- Keeps a ring magnet on the back of a pneumatic piston, where switches outside the cylinder sense it.
- Datum: the piston's flat rear face, on its axis.
- Piston: M6 thread in the centre, 11 deep, with a 0.3 chamfer.
- Magnet: neodymium ring, 23 outside, 15 inside, 3 thick, lying on the datum face. It is brittle and must stay centred.
- Cylinder: 25 bore. Its closed end comes within 5.6 of the datum face at the end of the stroke, and air must pass round the magnet to reach the piston.
- Motion: 6.3 mm strokes. The only load is the magnet's inertia; air pressure is the same all round.
- Greased, filtered air, 5 to 60 °C.
- It is fitted from behind, with thread locker, before the piston enters the cylinder.
- Quantity: 1,500 a year.

A steel holder would draw the magnet's field into itself, so this one is aluminium. Every main surface is round, and it is turned from bar in one piece.

The M6 stem is 9 long, with a 4.6 neck at its root so that the thread can run out and the shoulder can seat on the piston. A 14.9 pilot, as long as the magnet is thick, centres the ring. A 23.5 flange covers its rear face, all but two spanner holes.

The flange is 2 thick, so the holder stands 5 mm behind the piston and leaves 0.6 to the cylinder's end. It clears the 25 bore by 0.75 all round, which lets the air past.

There is no height left for a raised head. Two 2 mm holes, 18 apart, take a pin spanner instead. They run right through the flange, so the spanner's pins must be no more than 1.8 long, or they would press on the brittle magnet. Thread locker then holds the stem: 0.6 of a turn back would bring the flange against the cylinder's end.

CAD program (CadQuery, mm):

```python
"""Magnet holder."""

import cadquery as cq

SLIP = 0.05  # play of a pilot or a sliding fit
EDGE = 0.3  # broken edge

MAGNET_ID = 15
MAGNET_T = 3
HOLDER_D, HOLDER_T, HOLDER_STEM_L = 23.5, 2, 9
HOLDER_NECK_D, HOLDER_NECK_L, HOLDER_PIN_HOLES = 4.6, 2, 18
HOLDER_OUTSIDE = [
    (2.3, -HOLDER_STEM_L), (3, 0.7 - HOLDER_STEM_L),
    (3, -HOLDER_NECK_L), (HOLDER_NECK_D / 2, -HOLDER_NECK_L), (HOLDER_NECK_D / 2, 0),
    (MAGNET_ID / 2 - SLIP - EDGE, 0), (MAGNET_ID / 2 - SLIP, EDGE), (MAGNET_ID / 2 - SLIP, MAGNET_T),
    (HOLDER_D / 2, MAGNET_T), (HOLDER_D / 2, MAGNET_T + HOLDER_T),
]

holder = (
    cq.Workplane("XZ")
    .polyline([(0, -HOLDER_STEM_L), *HOLDER_OUTSIDE, (0, HOLDER_OUTSIDE[-1][1])])
    .close()
    .revolve(360, (0, 0), (0, 1))
)

# pin spanner holes
holder = (
    holder.faces(">Z")
    .workplane(origin=(0, 0, MAGNET_T + HOLDER_T))
    .rarray(HOLDER_PIN_HOLES, 1, 2, 1)
    .hole(2)
)

result = holder
```
